A safety scanner looks out through a slot in our robot's rear cover. On its left side, dust and loose cables could get from the slot into the body, or into the beam. Close that side off without cutting the scanner's view. One per robot, 200 a year.

Zero is the scanner's axis in its scan plane; x points out of the robot, y to the left. The scanner's housing reaches 40 mm to the side. The slot is 32 mm high, centred on the plane, and ends at y = 202, where the opening lies 5 mm behind the axis. The cover's inner face is at x = 44 as far as y = 89, then slants back at 25°; it leans 1° inward toward the top and is rounded to a radius of 66 mm between the two. Stay within 35 mm behind the axis and 25 mm above and below the plane.

I make a shallow box with a floor, a roof, a back and an outer end, open toward the scanner and toward the slot. It starts at y = 43, 3 mm from the housing. Inside it is 32 mm high, the same as the slot, so no ledge stands in the view.

The beam to the slot's end runs slightly backward. The back wall's inner face therefore lies 21.5 mm behind the axis, and slants forward only past y = 207, beyond the slot. The front edges of floor and roof follow the cover's rounded, leaning inner face, so they can be bonded to it without gaps.

That edge would need a costly mould, and 200 a year don't pay for one, so it is sintered from black nylon powder. Black keeps stray reflections down. Walls of 2.5 mm, and 2 mm where the back bends forward, are stiff enough for a part that carries nothing.

The model, in FreeCAD:

```python
"""Rear left funnel.

Drawn in the robot's place: zero is the robot's middle on the ground, x points out at the rear and z up.
The scanner's axis is at x = 424, y = 0, its scan plane at z = 151, and the left side lies toward -y.
"""

import math

import FreeCAD as App
import Part
from FreeCAD import Vector

HALF_L, HALF_W = 470, 323  # at the shoulder, under the bevel
DECK_Z = 281
NOSE, FACET = 90, 25  # half of an end's flat, and the angle of the facets beside it
CORNER_R = 60
NOSE_R = 70
BEVEL = 20
SHOULDER_Z = DECK_Z - BEVEL
DRAFT = 1  # the walls flare for the forming tool
COVER_T = 4
SLOT_H, SCAN_Z = 32, 151
FUNNEL_T, FUNNEL_X, FUNNEL_Y = 2.5, 400, 43
FUNNEL_BACK = [(FUNNEL_X, 208), (FUNNEL_X + 20, 218)]


def outline(points, z):
    corners = [Vector(x, y, z) for x, y in points]
    return Part.makePolygon(corners + corners[:1])


def plan_points(inset):
    slant = math.radians(FACET)
    x, y, n = HALF_L - inset, HALF_W - inset, NOSE - inset * math.tan(slant / 2)
    c = x - (y - n) * math.tan(slant)
    return [(x, -n), (x, n), (c, y), (-c, y), (-x, n), (-x, -n), (-c, -y), (c, -y)]


def flare(z):
    return (SHOULDER_Z - z) * math.tan(math.radians(DRAFT))


def walls(inset):
    """All that lies within the upright walls."""
    sections = [outline(plan_points(inset - flare(z)), z) for z in (0, DECK_Z + BEVEL)]
    body = Part.makeLoft(sections, True, True)

    def upright():
        return [e for e in body.Edges if e.BoundBox.ZLength > 1]

    body = body.makeFillet(CORNER_R - inset, [e for e in upright() if abs(e.CenterOfMass.y) > 2 * NOSE])
    body = body.makeFillet(NOSE_R - inset, [e for e in upright() if abs(e.CenterOfMass.y) < 2 * NOSE])
    return body


def slab(points, height):
    """A prism on the left side, centred on the scan plane."""
    left = [(x, -y) for x, y in points]
    return Part.Face(outline(left, SCAN_Z - height / 2)).extrude(Vector(0, 0, height))


def funnel():
    """Floor, roof and back of half a scan slot; it is open toward the lidar."""
    back = [(FUNNEL_X, FUNNEL_Y), *FUNNEL_BACK]
    front = [(HALF_L + 20, back[-1][1]), (HALF_L + 20, FUNNEL_Y)]
    hollow = [(x + FUNNEL_T, y - 1) for x, y in back[:-1]]
    hollow += [(back[-1][0] + FUNNEL_T, back[-1][1] - FUNNEL_T)]
    hollow += [(x, y - FUNNEL_T) for x, y in front]
    liner = slab(back + front, SLOT_H + 2 * FUNNEL_T).cut(slab(hollow, SLOT_H))
    return liner.common(walls(COVER_T)).removeSplitter()


result = funnel()
Part.show(result)
```
